- Surrounds a charging contact block on the outside of a robot's rear hatch, and clamps the block to the hatch.
- Datum: the block's middle on the hatch's outer face, z outward, in mm.
- The block is 144 × 60 with R8 corners and 9 high. At its foot is a flange of 152 × 68, R6 corners, 3 high. Its brass strips end at z = 10 and must stay in reach of flat dock contacts.
- The 3 mm hatch has four screw holes at (±81, ±28), for 2.9 × 9.5 tapping screws driven from inside.
- A dock arm may arrive a little off and slide across this part.
- Seen from outside, in rain and sun.
- 200 a year.

The frame may not stand higher than the strips, or it would hold a flat contact off them. Level with the brass would leave nothing for scatter: a powder print comes out up to 0.3 mm high or low, so about half the frames would stand over the brass and could keep the robot from charging. The block is a powder print too, so its brass may end as low as 9.7 mm. So the frame is 9.2 mm high: it comes out at 9.5 mm at most, still 0.2 mm under the lowest brass. Its outer edge is rounded by 4 mm, so that an arm that arrives off-centre slides up and over instead of catching. Further in, the arm meets the brass, 0.8 mm higher. I ask the strips' designer for a 1 mm chamfer round their upper edges, so that it slides up there too.

The opening is 144.6 × 60.6 mm, 0.3 mm clear of the block on each side. At the back a step 4 mm deep takes the block's flange and traps it against the hatch, so the block needs no screws. The flange is 3 mm high. A step of just 3 mm would leave the block loose where it came out deep, and where it came out shallow it would hold the frame off the hatch and lift its face toward the brass. The extra 1 mm is for foam: a soft closed-cell strip, 50 mm long, 3 mm wide and 2 mm thick, is stuck on the flange at each short end. With the scatter of both prints the room over the flange is 0.4 to 1.6 mm, so the foam is always squeezed, presses the block to the hatch and lets the frame sit down. The strips lie between the screws. A ring of foam all round would bow the long sides toward the brass, as they have no screw for 162 mm.

Outside it measures 176 × 92 mm, which leaves nearly 12 mm of material round the step for the screws. Their 2.3 mm pilots go in from the back and stop 7 mm deep. The screws reach 6.5 mm past the hatch, so the front keeps a closed 2.2 mm skin and no heads show.

PA12 takes tapping screws well. At 200 a year I print it from powder and need no mould for the step.

CAD program (build123d, mm):

```python
"""Dock frame."""

import math
from build123d import *

DOCK_W = 176
DOCK_H = 92
DOCK_T = 9.2  # under the brass, which ends at 10, by more than the scatter of both prints
INSULATOR_W = 144
INSULATOR_H = 60
DOCK_SCREWS = [(s * 81, t * 28) for s in (-1, 1) for t in (-1, 1)]
DOWN = (Align.CENTER, Align.CENTER, Align.MAX)
X, Y, Z = Vector(1, 0, 0), Vector(0, 1, 0), Vector(0, 0, 1)
SUB = Mode.SUBTRACT


def sin(degrees):
    return math.sin(math.radians(degrees))


def cos(degrees):
    return math.cos(math.radians(degrees))


def at(origin, z_dir, x_dir=None):
    """A place whose z axis points along z_dir."""
    z_dir = Vector(z_dir).normalized()
    return Plane(Vector(origin), x_dir=x_dir or (Y if abs(z_dir.X) > 0.5 and z_dir.Y == 0 else (X - z_dir * z_dir.X).normalized()), z_dir=z_dir).location


def rounded(corners):
    """A face from its corners (u, v, radius)."""
    bends, edges = [], []
    for k, (u, v, r) in enumerate(corners):
        corner = Vector(u, v)
        back, on = ((Vector(*corners[j % len(corners)][:2]) - corner).normalized() for j in (k - 1, k + 1))
        half = back.get_angle(on) / 2
        reach = r * cos(half) / sin(half)
        bends.append((corner + back * reach, corner + (back + on).normalized() * (r / sin(half) - r) if r else None, corner + on * reach))
    for (start, mid, end), (following, _, _) in zip(bends, bends[1:] + bends[:1]):
        if mid is not None:
            edges.append(Edge.make_three_point_arc(start, mid, end))
        if (following - end).length > 1e-4:
            edges.append(Edge.make_line(end, following))
    face = Face(Wire(edges))
    return face if face.normal_at().Z > 0 else -face


def oblong(width, height, r=0, u=0, v=0):
    """A rectangular face with round corners about (u, v)."""
    return rounded([(u + s * width / 2, v + t * height / 2, r) for s, t in ((-1, -1), (-1, 1), (1, 1), (1, -1))])


def pad(face, low, high, place=Location(), mode=Mode.ADD):
    """Extrudes a face between two heights over a place, in the piece that is being built."""
    place = place.location if isinstance(place, Plane) else place
    extrude(place * Pos(0, 0, low) * face, high - low, dir=Plane(place).z_dir, mode=mode)


def bore(places, d, depth):
    """Round holes that run down from their places."""
    with Locations(*places):
        Cylinder(d / 2, depth, align=DOWN, mode=SUB)


with BuildPart() as frame:
    pad(oblong(DOCK_W, DOCK_H, 10), 0, DOCK_T)
    fillet(frame.faces().sort_by(Axis.Z)[-1].edges(), 4)
    pad(oblong(INSULATOR_W + 0.6, INSULATOR_H + 0.6, 8.3), 0, DOCK_T, mode=SUB)
    pad(oblong(INSULATOR_W + 8.6, INSULATOR_H + 8.6, 6), 0, 4, mode=SUB)  # holds the insulator's 3 mm flange, with foam strips on its short ends
    bore([at((u, v, 0), -Z) for u, v in DOCK_SCREWS], 2.3, DOCK_T - 2.2)

result = frame.part
```
